Welding current of 500 A continuous has to leave a rotating steel table through two sprung brushes, and they need a ring to run on. The brushes are 25 mm wide and 50 mm long, press from below with about 50 N each, and are centred 286 mm from the axis with their long side along the travel. The table's underside has a groove for the ring, 511.5 to 602.5 mm in diameter and 2 mm deep, with eight M4 threads on a 530 mm circle. A felt ring rubs on the innermost 4 mm to hold back dust. The table turns at up to 70°/s, a full turn each way, and the contact runs dry. 150 a year.

Copper carries the current and suits a dry brush. The ring is laser-cut from 4 mm sheet, 512 mm inside and 602 outside, which leaves 0.25 mm of play at each wall of the groove. Its section is 45 × 4 = 180 mm², and 156 mm² where a screw hole and its sink cut it, so even 500 A through one place is only 3.2 A/mm². Half its thickness sits in the groove; the other half stands clear of the steel.

The screws must never touch a brush. They are countersunk M4, and their sinks end 269.6 mm from the axis, while the brushes start at 273.5. On the inside they just miss the felt, which ends at 260. The sinks go 2.35 mm deep and leave 1.65 mm of copper under the heads. Eight screws hold the ring flat against the table, where the current crosses.

CAD program (CadQuery, mm):

```python
"""Contact track, drawn upside down: z = 0 lies on the floor of the table's groove. The brushes run dry on its top, outside the screws."""

import cadquery as cq

CLEAR = {4: 4.5, 5: 5.5, 6: 6.6, 8: 9, 10: 11, 12: 13.5}  # ISO 273, medium
SINK = {4: 9.2, 12: 27}  # countersinks for ISO 10642 heads
TRACK_D = (512, 602)
TRACK_T = 4
TRACK_PCD = 530
TRACK_SCREWS = 8

track = (
    cq.Workplane("XY")
    .circle(TRACK_D[1] / 2)
    .circle(TRACK_D[0] / 2)
    .extrude(TRACK_T)
    .faces(">Z")
    .workplane(origin=(0, 0, TRACK_T))
    .polarArray(TRACK_PCD / 2, 180 / TRACK_SCREWS, 360, TRACK_SCREWS)
    .cskHole(CLEAR[4], SINK[4], 90)
)

result = track
```
